- Closes the drive end of a pasta cutter and carries the whole attachment on the mixer.
- Datum: centre of the side plate's outer flat; X across, Y up, Z outward.
- Plate rim: oblong inside, radius 26.29 mm about (±17.5, 0), with a 1.2 mm bend.
- M4 rods at (±30, 0) reach Z 7.8 and pull 1250 N each.
- Inside: 19 mm gears at (±8.5, 3.5) to Z 7.7; a 12 mm cross pin turning at (-8.5, 3.5) to Z 10.6; square bars at (±11.9, -14.7) to Z 10.5, to be kept in.
- Covers: two bent sheets, whose ends butt on the plate's inner face. Each has three 6 mm tabs that come through slots in the plate to Z 1.6, 21 mm from (±17.5, 0), at 30° below and 25° and 70° above the outward X direction. The slots are to be walled off from the gears.
- Mixer axis (-8.5, 3.5): flange 35 x 3.3 mm; spigot 26 mm long, 23.5 to 21 mm; 5 mm lug at 17.5 mm toward -X, 4 mm off the flange; 5.5 mm screw dimple on that side, 9 mm from the flange.
- Shaft bush: 15.05 mm, 7 mm long, flange 16.5 x 1.2 mm, flush at the tip. Behind it a 14 mm clip turns with the shaft, to 9.4 mm from the tip.
- Hand load: 8.2 N m at the spigot root.
- 30,000 a year.

Cap, flange, spigot and lug are one die casting in A380 aluminium. A separate hub would add a joint exactly where the bending is highest. At the spigot root, 23.5 mm outside and 15.4 mm inside, 8.2 N m gives about 8 MPa.

Walls are 2 mm with 2° of draft. The cored bore narrows outward from the cap to 13.7 mm, so the core pulls out inward. The top wall stops the square bars.

An 8 mm boss takes each rod, with an M4 thread 9 mm deep for 7.8 mm of engagement. Ribs 1.4 mm thick run from the bosses to the wall. A 1 mm chamfer round the foot clears the plate's bend, so that edge, bosses and ribs all seat on the flat.

Casting can't hold the fits, so the 15 mm bush seat is reamed 11 mm deep, the bosses are tapped and the dimple is cut afterwards in a jig.

The model, in CadQuery:

```python
"""Drive cap. Z = 0 is the side plate's inner face, 1.21 mm below the brief's datum; the cap seats at Z = PLATE_T."""

from math import radians, tan
import cadquery as cq

WIDTH = 90
HEIGHT = 55
NOSE_X = (WIDTH - HEIGHT) / 2  # centre of each half-round nose
PLATE_T = 1.21
CHAMFER = 0.3
ROD_X = 30
ROD_THREAD = 4
CAP_R = 26.05
CAP_CORNER = 3
DRIVE_CAP_TOP = 14.2
DRAFT = 2
DRIVE_WALL = 2
CAP_FILLET = 1
CAP_EDGE = 1  # a chamfer clears the plate's bend, so that edge, bosses and ribs all seat on its flat
RIB_T, RIB_ANGLES = 1.4, (-90, 0, 125)  # the ribs back the covers' ends, and wall the tab slots off from the gears
DRIVE_BOSS, TAP_DRILL, TAP_DEPTH, DRILL_DEPTH = 8, 3.3, 9, 10.2
CENTRES = 17
AXIS_UP = 3.5
SHAFT_BUSH = (11, 15, 7, 16.5, 1.2, 0.05)
LOOSE_PLAY = 0.3
FLANGE_D, FLANGE_T, SPIGOT_L, SPIGOT_ROOT, SPIGOT_TIP = 35, 3.3, 26, 23.5, 21
HUB_L = FLANGE_T + SPIGOT_L
LUG_AT, LUG_D, LUG_WEB, LUG_H, LUG_FILLET = 17.5, 5, 3.5, 4, 0.5
DIMPLE_AT, DIMPLE_D, DIMPLE_TIP, DIMPLE_DEPTH = 9, 5.5, 2, 2.2
DIMPLE_R = (SPIGOT_ROOT - (SPIGOT_ROOT - SPIGOT_TIP) * DIMPLE_AT / SPIGOT_L) / 2
HUB_FILLET = 1
HUB_BORE, SEAT_DEPTH = 13.7, 11  # the cored bore at its narrow, outer end, and the reamed seat of the bush
BORE_SPOTS = [(side * CENTRES / 2, AXIS_UP) for side in (-1, 1)]
ROD_SPOTS = [(side * ROD_X, 0) for side in (-1, 1)]
HUB_SEAT = (*BORE_SPOTS[0], DRIVE_CAP_TOP)


def on_hub(x, y, z):
    """A point given from the hub's seat."""
    return (HUB_SEAT[0] + x, HUB_SEAT[1] + y, HUB_SEAT[2] + z)


def cap_room(top, wall, boss_d):
    """The hollow of a cap, which leaves a boss and its ribs in each nose."""
    bosses, ribs = [], []
    for side, turn in ((1, 0), (-1, 180)):
        boss = cq.Location((side * ROD_X, 0, 0), (0, 0, 1), turn)
        bosses.append(boss)
        for angle in RIB_ANGLES:
            ribs.append(boss * cq.Location((0, 0, 0), (0, 0, 1), side * angle) * cq.Location((HEIGHT / 2, 0, 0)))
    plan = (
        cq.Sketch()
        .slot(2 * NOSE_X, 2 * (CAP_R - wall))
        .push(bosses)
        .circle(boss_d / 2, mode="s")
        .reset()
        .push(ribs)
        .rect(HEIGHT, RIB_T, mode="s")
        .reset()
        .vertices()
        .filter(lambda v: abs(abs(v.X) - NOSE_X) > 0.01)
        .fillet(1.5 * CAP_FILLET)
        .reset()
    )
    return (
        cq.Workplane("XY", origin=(0, 0, PLATE_T))
        .placeSketch(plan)
        .extrude(top - wall - PLATE_T, taper=DRAFT)
        .faces(">Z")
        .edges()
        .fillet(CAP_FILLET)
    )


def cap(top, wall, boss_d):
    shell = (
        cq.Workplane("XY", origin=(0, 0, PLATE_T + CAP_EDGE))
        .slot2D(2 * NOSE_X + 2 * CAP_R, 2 * CAP_R)
        .extrude(top - PLATE_T - CAP_EDGE, taper=DRAFT)
        .faces(">Z")
        .edges()
        .fillet(CAP_CORNER)
    )
    edge = (
        cq.Workplane("XY", origin=(0, 0, PLATE_T))
        .slot2D(2 * NOSE_X + 2 * (CAP_R - CAP_EDGE), 2 * (CAP_R - CAP_EDGE))
        .workplane(offset=CAP_EDGE)
        .slot2D(2 * NOSE_X + 2 * CAP_R, 2 * CAP_R)
        .loft(ruled=True)
    )
    return shell.union(edge).cut(cap_room(top, wall, boss_d))


def cored_hole(diameter, length, start, direction):
    """A hole that widens along its direction by the draft."""
    return cq.Solid.makeCone(
        diameter / 2, diameter / 2 + length * tan(radians(DRAFT)), length, cq.Vector(*start), cq.Vector(*direction)
    )


def hub():
    """Flange, spigot and lug, standing on the cap's face."""
    profile = (
        cq.Sketch()
        .polygon([
            (0, -DRIVE_WALL / 2),
            (FLANGE_D / 2 + HUB_FILLET, 0),
            (FLANGE_D / 2, 0),
            (FLANGE_D / 2 - FLANGE_T * tan(radians(DRAFT)), FLANGE_T),
            (SPIGOT_ROOT / 2, FLANGE_T),
            (SPIGOT_TIP / 2, HUB_L),
            (0, HUB_L),
            (0, -DRIVE_WALL / 2),
        ])
        .vertices()
        .filter(lambda v: -0.1 < v.Y < FLANGE_T + 0.1 and v.X < FLANGE_D / 2 + 0.1)
        .fillet(HUB_FILLET)
        .reset()
        .vertices()
        .filter(lambda v: v.Y > HUB_L - 0.1 and v.X > 0.1)
        .chamfer(CHAMFER)
        .reset()
    )
    boss = cq.Workplane("XZ").placeSketch(profile).revolve(360, (0, 0, 0), (0, 1, 0))
    lug = (  # locating lug and its web
        cq.Sketch()
        .push([(-LUG_AT, 0)])
        .circle(LUG_D / 2)
        .reset()
        .push([(-LUG_AT * 3 / 4, 0)])
        .rect(LUG_AT / 2, LUG_WEB)
        .reset()
        .clean()
    )
    return boss.union(cq.Workplane("XY").placeSketch(lug).extrude(FLANGE_T + LUG_H, taper=DRAFT))


def hub_core():
    """The cored bore, from under the bush's flange into the cap."""
    return cored_hole(
        HUB_BORE, HUB_L - SHAFT_BUSH[4] + DRIVE_WALL, on_hub(0, 0, HUB_L - SHAFT_BUSH[4]), (0, 0, -1)
    )


def by_lug(edge):
    """Whether the lug or its web meets the cap, flange or spigot in this edge."""
    x, y, z = (edge.Center() - cq.Vector(*HUB_SEAT)).toTuple()
    if not (-LUG_AT - LUG_D / 2 < x < -SPIGOT_TIP / 2 and abs(y) < LUG_D):
        return False
    at_foot = -0.1 < z < FLANGE_T + 0.1
    at_spigot = x > -SPIGOT_ROOT / 2 - HUB_FILLET and -0.1 < z < FLANGE_T + LUG_H + 0.1
    return at_foot or at_spigot


def drive_cap_casting():
    return (
        cap(DRIVE_CAP_TOP, DRIVE_WALL, DRIVE_BOSS)
        .union(hub().translate(HUB_SEAT))
        .edges()
        .filter(by_lug)
        .fillet(LUG_FILLET)
        .cut(hub_core())
        # recess for the bush's flange
        .cut(cored_hole(SHAFT_BUSH[3] + LOOSE_PLAY, SHAFT_BUSH[4], on_hub(0, 0, HUB_L - SHAFT_BUSH[4]), (0, 0, 1)))
    )


bush_seat = cq.Workplane("XY", origin=on_hub(0, 0, HUB_L)).circle(SHAFT_BUSH[1] / 2).extrude(-SEAT_DEPTH)
threads = cq.Workplane("XY", origin=(0, 0, PLATE_T)).pushPoints(ROD_SPOTS).circle(ROD_THREAD / 2).extrude(TAP_DEPTH)
drillings = cq.Workplane("XY", origin=(0, 0, PLATE_T)).pushPoints(ROD_SPOTS).circle(TAP_DRILL / 2).extrude(DRILL_DEPTH)

# seat of the mixer's thumb screw
dimple_spot = on_hub(-DIMPLE_R, 0, FLANGE_T + DIMPLE_AT)
dimple = (
    cq.Workplane("YZ", origin=dimple_spot)
    .circle(DIMPLE_TIP / 2)
    .extrude(DIMPLE_DEPTH)
    .union(cq.Solid.makeCone(DIMPLE_D / 2, 0, DIMPLE_D / 2, cq.Vector(*dimple_spot), cq.Vector(1, 0, 0)))
    .union(cq.Workplane("YZ", origin=dimple_spot).circle(DIMPLE_D / 2).extrude(-DIMPLE_DEPTH))
)

result = drive_cap_casting().cut(bush_seat).cut(threads).cut(drillings).cut(dimple)
```
